A robot joint needs a smooth passage for four wires of about 2.2 mm, which also carries the output's rotation back to an encoder behind the motor. Measured from the joint's mounting face, positive toward the output, it is fixed in a 17 mm bore of the output flange from +46.3 to +51.5, against a lip with a 14 mm opening, passes through a motor shaft of 19 mm bore that spins at 3,030 rpm, and is steadied by a bearing of 17 mm bore at −52.5 to −48.5. The encoder's hub, also 17 mm in bore, grips the last 4.5 mm before −66; there is no load but the hub's inertia, and 400 are made a year. A flanged nylon bush, 13.75 mm outside, is glued into each end and keeps the wires off the metal edges; the front one enters through the lip.

The tube must be straight, light and thin, and it carries almost no torque. I saw it from drawn 6061 tube and turn the outside.

A 14 mm bore leaves a 1.5 mm wall and meets the flange's lip without a step, so the front bush lines both. The bore's edges stay square, as the bushes cover them. The head is 17.06 mm across, so it presses into its 17 mm bore with 0.06 mm of interference and needs no screw. Behind it the tube drops to 16.99 mm, which slides through the bearing and the encoder hub and clears the spinning shaft by 1 mm all round.

The overall length is 51.5 + 66 = 117.5 mm. A flat 0.2 mm deep and 4.5 mm long at the rear takes the hub's set screw. It fixes the encoder's angle and keeps the screw's burr below the round surface, so the hub still slides off.

The model, in build123d:

```python
"""Cable tube 25."""

from collections import namedtuple
from functools import cache
from build123d import *

PRESS = 0.0035
LEAD = 0.5
OUTPUT_FACE = 6
OUTPUT_T = 11
CONES = 8
POST_H = 6
BOARD_T = 1.6
HOUSING_WALL = 4
BOARD_ROOM = 1
GEAR_PILOT = 1.5
HUB_FLAT = 0.4
GROOVE_DEEP = 0.78
SEAL_W = 4
LAND_L = 3.9
SPRING_H = 1.6
NUT_THREAD_L = 4
NUT_PILOT = 2
TUBE_WALL = 1.5
TUBE_BEARING_W = 4
TUBE_LIP = 1
TUBE_FLAT = 0.2
HUB_BOSS = 4.5
TRACK_T, TRACK_GAP = 1.6, 1.4  # a magnet ring lies so far from the board, 0.4 over its sensor
Circlip = namedtuple("Circlip", "t groove slot lug back hole wide gap room")  # to DIN 471


class Drive:
    """One size of joint module. z runs toward the output, from the face that seats in the casting."""

    def __init__(self, **sizes):
        self.__dict__.update(sizes)
        self.journal, self.bearing_d, self.bearing_w = self.bearing
        self.housing_d, self.shelf = self.stator_d + 2 * HOUSING_WALL, 2 * self.m  # the pilot, and the casting's shelf round it
        self.board_d, self.sleeve_bore = self.housing_d - 2 * BOARD_ROOM, self.stator_d + 1.4
        self.spigot_top = self.flange_t + GEAR_PILOT
        self.race_top = self.flange_t + self.brim + self.race
        self.spline_top = self.race_top + 1 + self.spline_h
        self.face = self.spline_top + OUTPUT_T
        self.seat = OUTPUT_FACE - self.face  # from the middle of the ring
        self.front = self.spigot_top - 1 - self.bearing_w  # inner face of the housing's front wall
        self.stack_top = self.front - 1 - self.coil
        self.rear = self.stack_top - self.stack - self.coil - 1
        self.rear_bearing = self.rear + SPRING_H - self.bearing_w  # its face toward the wave spring
        self.back = self.rear - self.rear_t
        self.brake_end = self.back - self.brake_h
        self.board_z = self.brake_end - POST_H
        self.motor_track, self.output_track = self.board_z + TRACK_GAP, self.board_z - BOARD_T - TRACK_GAP  # faces of the two magnet rings
        self.tube_bearing_z = self.motor_track + TRACK_T
        self.nut_floor = self.tube_bearing_z + TUBE_BEARING_W
        self.nut_face = self.nut_floor + NUT_THREAD_L + NUT_PILOT
        self.tube_end = self.output_track - TRACK_T - 1.4 - HUB_BOSS
        self.tube_bore = self.tube_d - 2 * TUBE_WALL
        self.nose_d, self.flat = self.journal - 1, self.journal / 2 - HUB_FLAT
        self.cam_floor, self.land = self.spline_top - 2.2 - self.circlip.slot, self.spline_top + 0.3  # the circlip lies on the first, the seal's land begins at the second
        self.nose, self.tail = self.land + LAND_L, self.nut_floor + 0.5  # ends of the input shaft
        self.brim_ring = self.race_d + 2  # bore of the O-ring under the flexspline
        self.bolt_angles = [(k + 0.5) * 360 / self.bolts for k in range(self.bolts)]
        self.tie_angles = self.bolt_angles[1::4 if self.bolts % 3 else 3]  # these screws keep the module together, the others mount it
        self.mount_angles = [a for a in self.bolt_angles if a not in self.tie_angles]
        self.spline_angles = [k * 360 / self.ties for k in range(self.ties)]
        self.cone_angles = [k * 360 / CONES + 180 / self.ties for k in range(CONES)]
        self.link_angles = [(k + 0.5) * 360 / self.links for k in range(self.links)]


D25 = Drive(size=25, gear=87, rated=84, peak=157, od=110, pcd=102, bolts=12, m=4, flange_t=6, brim=3.5, race=21, race_d=88, teeth_d=63.5, spline_d=85, spline_h=10, spline_pcd=77, holes=16, ties=16, links=12,
            out_d=94, link_pcd=56, link_m=4, stator_d=75, stack=15, coil=5, gap_d=54, rotor_bore=40, bearing=(25, 37, 7), code=6805, spring_t=0.8, preload=180, circlip=Circlip(1.2, 23.9, 1.3, 4.4, 3, 2, 4, 4.2, 34.2),
            thread=22, bore=19, tube_d=17, tube_bearing=6703, seal_d=32, o_ring=66, rear_t=8, brake_d=62, brake_h=14, post_r=27, track=(19.5, 34.5), screws=(30, 40, 25, 18),
            torque=1.2, amps=(8, 15), lead_d=1.8, grams=(170, 560, 330, 170, 130, 160, 105, 95, 170, 35))


def half_section(points):
    """A face to revolve about z, through (diameter, z) corners."""
    return Face(Wire.make_polygon([(d / 2, 0, z) for d, z in points]))


def chamfered(corners):
    """(diameter, z, chamfer) corners as plain points."""
    out = []
    for k, (d, z, *edge) in enumerate(corners):
        for other in (corners[k - 1], corners[(k + 1) % len(corners)]) if edge else ():
            way = Vector((other[0] - d) / 2, other[1] - z).normalized() * edge[0]
            out.append((round(d + 2 * way.X, 3), round(z + way.Y, 3)))
        out += [] if edge else [(d, z)]
    return out


def flat_block(x, low, high, wide):
    return Solid.make_box(1, wide, high - low, Plane((x, -wide / 2, low)))


def tube_profile(d):
    """Its head is pressed into the output flange, and its g6 tail slides into a ball bearing in the shaft nut."""
    head, tail, top, neck = round(d.tube_d * (1 + PRESS), 2), d.tube_d - 0.01, d.face - TUBE_LIP, d.spline_top + GROOVE_DEEP + SEAL_W
    return chamfered([(d.tube_bore, top), (head, top, 0.3), (head, neck), (tail, neck - 1), (tail, d.tube_end, LEAD), (d.tube_bore, d.tube_end)])


@cache
def make_cable_tube(d):
    with BuildPart() as tube:
        revolve(half_section(tube_profile(d)), Axis.Z)
        add(flat_block(d.tube_d / 2 - TUBE_FLAT, d.tube_end, d.tube_end + HUB_BOSS, d.tube_d), mode=Mode.SUBTRACT)  # for the encoder hub's set screw
    return tube.part


result = make_cable_tube(D25)
```
